A robot vacuum's brush roller lifts out for cleaning, and its drive must let go and re-engage by itself. Design the last gear of that drive. Datum: the outer face of the gear case's floor, on the roller's axis; z points into the case.

- The mating gear has 32 teeth, module 0.7, 20 degrees, profile shift -0.25. Its axis is 18.9 mm away and its face runs from z = 7.2 to 13 mm.
- The roller ends in a square peg, 6.2 mm across at z = -3 mm, tapering 2 degrees a side to its tip at z = 4 mm.
- The case offers a plain bore, 11.15 mm at z = 7.1 mm and narrowing to 11.0 mm at z = 0; the cover has one of 4.05 mm from z = 13.3 to 16 mm.
- Speed is 1,100 rpm; torque 0.055 N m, 0.14 N m in a jam.
- Grease inside, hair and dust at the roller's end.
- 60,000 a year.

Gear, bearing journals and coupling can be one acetal moulding, which runs well in plastic bores.

The centre distance calls for 22 teeth at module 0.7, with a profile shift of +0.25 to match the mate. A jam puts 0.14/0.0077 = 18 N on a tooth. Over 5.8 mm of face, with a form factor of 0.35, that is about 13 MPa.

The lower journal is 11 mm in diameter at the gear and tapers slightly, like its bore. It holds the square socket, which leaves at least 0.9 mm of wall at the corners. The socket tapers by 2 degrees like the peg, which sits in it with slight play. A plain socket would be 6.34 mm across at its mouth and the peg's tip is 5.71 mm, so only a peg within 6.7 degrees of square would enter. At any other angle it would stop at the mouth until the user turned the roller. So the mouth has ramps, 2 mm deep, that fall at 35 degrees from the middle of each side to the corners. A bore of 7.2 mm between them lets only the peg's corners, 4.04 mm from the axis, rest on the ramps. A push on the roller then turns the peg square from any angle, as long as the coefficient of friction is below 0.34; plastics on acetal have some 0.2 to 0.3. Without the bore the peg's flat tip would lie further in on the ridges between the ramps, and the limit would be 0.2. The ramps end inside the journal's wall, which stays closed against hair, and 3.5 mm of the peg's length is left to drive. The socket is deeper than the peg reaches, so the tip never bottoms.

A 3.9 mm stub runs in the cover, so the teeth lie between two bearings. A ring-shaped recess behind the teeth leaves a 2 mm web and keeps the wall thickness even.

The part in CadQuery (millimetres):

```python
"""Socket gear."""

import math
import cadquery as cq

DRAFT = 0.6
SOCKET_WHEEL = (0.7, 22, 0.25)
BACKLASH = 0.12


def toward(point, length, angle):
    return point[0] + length * math.cos(math.radians(angle)), point[1] + length * math.sin(math.radians(angle))


def turned(*points):
    """A solid of revolution about z from (radius, z) points."""
    return cq.Workplane("XZ").polyline(points).close().revolve(360, (0, 0), (0, 1))


def narrowing(start, end):
    """What the draft takes off a radius between two heights."""
    return abs(end - start) * math.tan(math.radians(DRAFT))


def teeth(module, count, shift, z):
    """Involute spur outline, pressure angle 20 degrees, with a tooth on +x."""
    pitch, alpha = module * count / 2, math.radians(20)
    base, root, tip = pitch * math.cos(alpha), pitch - (1.25 - shift) * module, pitch + (0.9 + shift) * module
    thick = module * (math.pi / 2 + 2 * shift * math.tan(alpha)) - BACKLASH / 2
    step = 360 / count
    middle = 0.55 * base + 0.45 * tip

    def involute(a):
        return math.tan(a) - a

    def half(r):
        return math.degrees(thick / 2 / pitch + involute(alpha) - involute(math.acos(min(base / r, 1))))

    def flank(r, side, k):
        return toward((0, 0), r, k * step + side * half(r))

    outline = cq.Workplane("XY", origin=(0, 0, z)).moveTo(*flank(root, 1, -1))
    for k in range(count):
        outline = (
            outline.lineTo(*flank(root, -1, k))
            .lineTo(*flank(base, -1, k))
            .threePointArc(flank(middle, -1, k), flank(tip, -1, k))
            .lineTo(*flank(tip, 1, k))
            .threePointArc(flank(middle, 1, k), flank(base, 1, k))
            .lineTo(*flank(root, 1, k))
        )
    return outline.close()


DRIVE_HALF, DRIVE_TAPER = 3.1, 2  # the roller's square end, which seats in its socket
RAMP_FOOT, RAMP_ANGLE = 0.5, 35  # of the ramps in the socket's mouth, which turn the peg square


def ramps():
    """Two grooves along the socket's diagonals, which end inside the journal's wall."""
    height = RAMP_FOOT + 1.5
    top_half = DRIVE_HALF - height / math.tan(math.radians(RAMP_ANGLE))
    room = cq.Workplane("XY", origin=(0, 0, -1.5)).circle(9 / 2).extrude(height)
    groove = (
        cq.Workplane("YZ")
        .polyline([(-DRIVE_HALF, -1.5), (DRIVE_HALF, -1.5), (top_half, RAMP_FOOT), (-top_half, RAMP_FOOT)])
        .close()
        .extrude(9, both=True)
    )
    return [groove.rotate((0, 0, 0), (0, 0, 1), a).intersect(room) for a in (45, 135)]


gear = teeth(*SOCKET_WHEEL, 7.2).extrude(13 - 7.2)

journal = turned((0, -1.5), (11 / 2 - narrowing(7.2, -1.5), -1.5), (11 / 2, 7.2), (0, 7.2))
gear = gear.union(journal)

recess = turned(
    (4 / 2, 13),
    (10.4 / 2, 13),
    (10.4 / 2 - narrowing(13, 9.2), 9.2),
    (4 / 2 + narrowing(13, 9.2), 9.2),
)
gear = gear.cut(recess)

gear = gear.union(cq.Workplane("XY", origin=(0, 0, 13)).circle(3.9 / 2).extrude(3))

socket = (
    cq.Workplane("XY", origin=(0, 0, -1.5))
    .rect(2 * (DRIVE_HALF + 0.07), 2 * (DRIVE_HALF + 0.07))
    .extrude(7.2 + 1.5, taper=DRIVE_TAPER)
)
gear = gear.cut(socket)

# only the peg's corners reach the ramps
gear = gear.cut(cq.Workplane("XY", origin=(0, 0, -1.5)).circle(7.2 / 2).extrude(RAMP_FOOT + 1.5))
for ramp in ramps():
    gear = gear.cut(ramp)

result = gear
```
